A small tray swings by hand under a printer's side arm, and this post carries it; 300 a year. The arm's flat underside has a slot 8.2 mm wide with lips 4 mm deep, the outer 1.7 mm of them bevelled at 45 degrees, and an M6 nut behind them takes one long screw from below that holds everything. Measured down from that underside, the top of the 6 mm thick tray is at 46 mm. The tray has a 14 mm hole and, on a 10.5 mm radius, a notch in which a 4 mm pin, 14 mm long and standing 5 mm out, limits the swing; the pin lies in line with the slot. Under the tray come a 4 mm rubber washer, to be squeezed by 0.6 mm, and a cap with a socket 15 by 10 mm and 2.5 mm deep. The tray weighs 0.6 kg, with its middle 76 mm from the post, and may carry 1 kg at 200 mm from the post.

Swinging the tray drags on the washer and cap, and that drag must not unscrew the one screw. So the post is keyed at both ends. A tongue 8.08 mm wide and 3.5 mm high sits between the slot's lips, 1.8 mm of it beyond their bevels, and two flats 9.95 mm apart fit the cap's 10 mm socket.

The spigot is 13.7 mm in diameter, for the tray's 14 mm hole. The tray and washer are 10 mm together, so the spigot runs 9.4 mm to the cap's face, then 2.5 mm on to the socket's floor. The screw pulls the cap hard against it, and the squeeze is always 0.6 mm however tight the screw.

The body is 30 mm across, with a 34 mm collar at the arm to spread the 2.4 N m of the tray and its load. A 6.6 mm bore passes the screw, with an 11 mm relief through the tongue. The pin's hole is drilled in a jig. It is turned from 6061 bar, milled at both ends and anodised.

The part in build123d (millimetres):

```python
"""Tray post. A tongue keys it to the arm's slot and two flats key the cap to it, so that the tray's drag never reaches the screw. Z points up from the shoulder on the tray's top; the arm's underside is at z = 46."""

from build123d import *

X = Vector(1, 0, 0)
Y = Vector(0, 1, 0)
Z = Vector(0, 0, 1)
SIDES = (-1, 1)
CUT = Mode.SUBTRACT
THICK = 6
CLEAR = {3: 3.4, 4: 4.5, 5: 5.5, 6: 6.6, 8: 8.5}
COUNTERBORE = {3: 6.5, 4: 8.5, 5: 10, 6: 11}
LEAD_IN = 0.4
HEAVY = PROFILE, SLOT, LIP, SLOT_ROOM, SLOT_SIDE, SLOT_DEEP = 40, 8.2, 4, 14.2, 11, 13.5
TONGUE_W = SLOT - 0.12
TRAY_POST_D = 30
TRAY_POST_L = 46
TRAY_SPIGOT = 13.7
TRAY_COLLAR_D, TRAY_COLLAR_L, TRAY_TONGUE_H = 34, 18, 3.5
TRAY_FLATS = 9.95
TRAY_FLATS_L = 3
TRAY_SOCKET_DEEP = 2.5
FRICTION_T = 4
FRICTION_SQUEEZE = 0.6
TRAY_SPIGOT_L = THICK + FRICTION_T - FRICTION_SQUEEZE
TRAY_PIN_R = 10.5
TRAY_PIN = 4
TRAY_PIN_L = 14


def at(point, way=Z, across=None):
    """A place whose z lies along way, and whose x along across."""
    return Plane(origin=point, z_dir=way, x_dir=across or (Y if abs(way.X) > 0.9 else X)).location


def block(xs, ys, zs, mode=Mode.ADD):
    with Locations((sum(xs) / 2, sum(ys) / 2, sum(zs) / 2)):
        Box(abs(xs[1] - xs[0]), abs(ys[1] - ys[0]), abs(zs[1] - zs[0]), mode=mode)


def span(size, middle=0):
    return middle - size / 2, middle + size / 2


def bosses(points, way, d, length, mode=Mode.ADD):
    with Locations(*[at(p, way) for p in points]):
        Cylinder(d / 2, length, align=(Align.CENTER, Align.CENTER, Align.MIN), mode=mode)


def disc(d, z0, z1, mode=Mode.ADD):
    bosses([Z * z0], Z, d, z1 - z0, mode)


def holes(points, way, d, depth):
    bosses(points, way, d, depth, CUT)


def counterbores(points, way, d, sink, depth):
    holes(points, way, CLEAR[d], depth)
    holes(points, way, COUNTERBORE[d], sink)


end, top = -TRAY_SPIGOT_L - TRAY_SOCKET_DEEP, TRAY_POST_L + TRAY_TONGUE_H
with BuildPart() as post:
    disc(TRAY_POST_D, 0, TRAY_POST_L)
    disc(TRAY_COLLAR_D, TRAY_POST_L - TRAY_COLLAR_L, top)
    disc(TRAY_SPIGOT, end, 0)
    chamfer(post.edges().sort_by(Axis.Z)[0], LEAD_IN)
    for s in SIDES:
        block(span(TRAY_COLLAR_D), (s * TONGUE_W / 2, s * TRAY_COLLAR_D), (TRAY_POST_L, top), CUT)
        block(span(TRAY_SPIGOT), (s * TRAY_FLATS / 2, s * TRAY_SPIGOT), (end, end + TRAY_FLATS_L), CUT)
    counterbores([Z * top], -Z, 6, TRAY_TONGUE_H, top - end)
    holes([X * TRAY_PIN_R], Z, TRAY_PIN, TRAY_PIN_L)

result = post.part
```
